- Base plate for one half of a laser rangefinder. Two are used back to back in a telescope, one for the laser and one for the receiver.
- Datum: the telescope's turning axis (x = 0) and sight line (y = 0), with each plate seen from its own outer side.
- Telescope body: four M2.5 bosses at x -20 and 22, y ±19.5; their screws also hold a circuit board above.
- Diode, 6 mm, at x -43, y 0, and fibre end, 2.5 mm, at y 7, both pass through. Their mount shifts 0.75 mm each way and is clamped by M2.5 screws at y ±13.
- Motor, 8 mm, at x -32, y 0.
- Two 2 mm stop pins at x -34.5, y ±17.2.
- A cable in a 14 mm grommet at x 2, y 14.5; on the receiver's side at y -14.5.
- Room: x -50 to 29.7, y ±25.5, inside the sealed telescope.
- 6,000 a year.

Everything here is a hole in a plane, so a flat plate is enough: 78 x 47 mm, laser-cut, with no bends.

It is 2 mm thick for the sake of its threads. The mount's M2.5 screws get more than four turns in steel without nuts, and the stop pins press into reamed holes of 1.98 mm. These four small holes are the only ones finished after the laser.

Diode and fibre share one slot, 8 mm wide and 13.4 mm long. It leaves 1 mm round the diode, more than the 0.75 mm by which the mount is shifted. The motor has an 8.2 mm hole. The body's screws pass through 2.8 mm holes.

Both grommet holes are cut in every plate, though each side uses only one. That makes the two plates the same piece, and nobody can fit the wrong one.

The plate sits inside a sealed housing, so galvanised sheet with bare cut edges is protection enough.

The model, in build123d:

```python
"""Shield. Chassis of the rangefinder"""

from math import radians, sin, tan
from typing import NamedTuple
from build123d import *

PITCH = {2: 0.4, 2.5: 0.45, 3: 0.5, 4: 0.7, 5: 0.8}
PRISM_X = -43
MOTOR_X = -32
SHIELD_T = 2
MOUNT_SCREW_Y = 13
WHEEL_EAR, WHEEL_STOP_D, WHEEL_STOP_Y = (3, 18.5), 2, 17.2  # the ear's width and reach, and the pins that it meets
RANGER_SCREWS = [(x, y) for x in (-20, 22) for y in (-19.5, 19.5)]


def path(corners):
    """Lines (a, b) and arcs (a, middle, b) round corners (u, v), (u, v, radius) or (u, v, -chamfer)."""
    points, eased = [Vector(*c[:2]) for c in corners], []
    for k, (p, corner) in enumerate(zip(points, corners)):
        size = corner[2] if len(corner) > 2 else 0
        a, b = (points[k - 1] - p).normalized(), (points[(k + 1) % len(points)] - p).normalized()
        half = radians(a.get_angle(b)) / 2
        if size > 0:
            eased.append((p + a * (size / tan(half)), p + (a + b).normalized() * (size / sin(half) - size), p + b * (size / tan(half))))
        else:
            eased.append((p - a * size, p - b * size))
    runs = [run for here, then in zip(eased, eased[1:] + eased[:1]) for run in (here, (here[-1], then[0]))]
    return [run for run in runs if (run[-1] - run[0]).length > 1e-6]


def outline(corners, plane=Plane.XY):
    edges = [Edge.make_line(*run) if len(run) == 2 else Edge.make_three_point_arc(*run) for run in path(corners)]
    return plane * Face(Wire(edges))


def frame(u0, u1, v0, v1, r, plane=Plane.XY, inset=0):
    u0, u1, v0, v1 = u0 + inset, u1 - inset, v0 + inset, v1 - inset
    return outline([(u, v, r and max(r - inset, 0.3)) for u, v in ((u0, v0), (u1, v0), (u1, v1), (u0, v1))], plane)


def section(profile):
    """The half section (r, z) of a round piece."""
    return outline(profile, Plane.XZ)


class Drilled(NamedTuple):
    """A machined hole. With a pitch it is tapped to depth and drilled to core. head: counterbore (d, depth); sink: countersink."""
    at: tuple
    way: tuple
    d: float
    depth: float
    pitch: float = 0
    core: float = 0
    head: tuple = ()
    sink: float = 0
    reamed: bool = False


def tapped(at, way, d, depth, through=False, pitch=0, **more):
    pitch = pitch or PITCH[d]
    return Drilled(at, way, d, depth, pitch, 0 if through else round(depth + 2 * pitch, 1), **more)


def drill(holes):
    cutters = []
    for h in holes:
        r = h.d / 2
        mouth = [(h.head[0] / 2, 0), (h.head[0] / 2, h.head[1]), (r, h.head[1])] if h.head else [(h.sink / 2, 0), (r, h.sink / 2 - r)] if h.sink else [(r, 0)]
        core = [(r - h.pitch / 2, h.depth), (r - h.pitch / 2, h.core)] if h.core else []
        profile = [(0, -0.5), (mouth[0][0], -0.5), *mouth[not h.sink:], (r, h.depth), *core, (0, h.core or h.depth)]
        cutters.append(Plane(h.at, z_dir=h.way) * Solid.revolve(section(profile), 360, Axis.Z))
    add(cutters, mode=Mode.SUBTRACT)


DOWN = (0, 0, -1)
SHIELD = (-49, 29, -23.5, 23.5)
MODULE_D = 6
MOTOR_D = 8
WIRE_WAYS = ((2, 14.5), (2, -14.5))
GROMMET_D = 14
MOUNT_SCREWS = [(PRISM_X, s * MOUNT_SCREW_Y) for s in (1, -1)]
SHIELD_HOLES = [*((x, y, 2.8) for x, y in RANGER_SCREWS), (MOTOR_X, 0, MOTOR_D + 0.2), *((*at, GROMMET_D) for at in WIRE_WAYS)]
WHEEL_STOPS = [(MOTOR_X - (WHEEL_EAR[0] + WHEEL_STOP_D) / 2, s * WHEEL_STOP_Y) for s in (1, -1)]
SHIELD_DRILLED = [*(tapped((*at, SHIELD_T), DOWN, 2.5, SHIELD_T, True) for at in MOUNT_SCREWS), *(Drilled((*at, SHIELD_T), DOWN, WHEEL_STOP_D - 0.02, SHIELD_T, reamed=True) for at in WHEEL_STOPS)]


def shield_blank():
    with BuildSketch() as blank:
        add(frame(*SHIELD, 2))
        for x, y, d in SHIELD_HOLES:
            with Locations((x, y)):
                Circle(d / 2, mode=Mode.SUBTRACT)
        with Locations((PRISM_X, 2.7)):
            SlotCenterToCenter(5.4, MODULE_D + 2, rotation=90, mode=Mode.SUBTRACT)
    return blank.sketch.face()


with BuildPart() as shield:
    extrude(shield_blank(), SHIELD_T)
    drill(SHIELD_DRILLED)

result = shield.part
```
